- Soft cover for the middle of a drone's landing skid, between two leg fittings.
- Skid: round tube of aluminium 7075-T6, 16 mm outside, 10 mm inside and 690 mm long.
- Leg fittings: 23 mm outside, on the same axis, with 72 mm between their faces.
- Foam feet at the skid's ends, 28 mm outside and 100 mm long, two to a skid, should carry the aircraft on flat ground: about 25 kg, and 10 kg of cargo. On gravel, a stone between them should meet this cover before it meets the fittings.
- It has to stay in place without turning loose, and go on before the fittings.
- Two per aircraft, 40 a year.

The outside diameter has to lie between that of the fittings, 23 mm, and that of the feet. At 25 mm the sleeve stands 1 mm proud of the fittings and 1.5 mm behind feet of 28 mm, as long as these are not squeezed.

Under load that 1.5 mm is not enough. With cargo each foot carries 35 × 9.81 / 4 = 86 N, 240 mm out from the middle of a fitting. This bends the skid's end up by 86 × 240³ / (3 × 71,700 × 2,726) = 2.0 mm, and by up to 1.4 mm more if the skid also bends freely between the fittings. So with 28 mm feet the sleeve touches flat ground and takes load that the feet should carry. The designer of the feet is therefore asked for 40 mm outside, in foam that takes at least 80 kPa at 25% squeeze. Such feet stand 7.5 mm ahead of the sleeve, which leaves 4 mm for the foam to give. It needs less than 3 mm, which is 25% of the 12 mm of foam under the skid: across the skid's width the squeeze is then 19% on average, and 80 × 19 / 25 = 61 kPa on 16 × 100 mm carries 97 N, more than the 86 N. The sleeve stays at 25 mm, about 1 mm clear of the ground.

Foam tube can be bought and sawn to length, so the part needs no other work. The bore is 15.5 mm on a 16 mm skid. That 0.5 mm of stretch grips the tube without glue, and a worn sleeve can be cut off.

A length of 71 mm leaves 0.5 mm at each end, so the foam is not squeezed when the leg fittings are set.

The part in FreeCAD (millimetres):

```python
"""Skid sleeve."""

import FreeCAD as App
import Part
from FreeCAD import Vector

FOAM_BORE = 15.5
MID_FOAM_D = 25
LEG_Y = 55
TEE_L = 38
MID_FOAM_L = 2 * LEG_Y - TEE_L - 1
d = MID_FOAM_D
bore = FOAM_BORE
length = MID_FOAM_L

outer = Part.makeCylinder(d / 2, length, Vector(0, 0, 0), Vector(1, 0, 0))
inner = Part.makeCylinder(bore / 2, length, Vector(0, 0, 0), Vector(1, 0, 0))

result = outer.cut(inner)
Part.show(result)
```
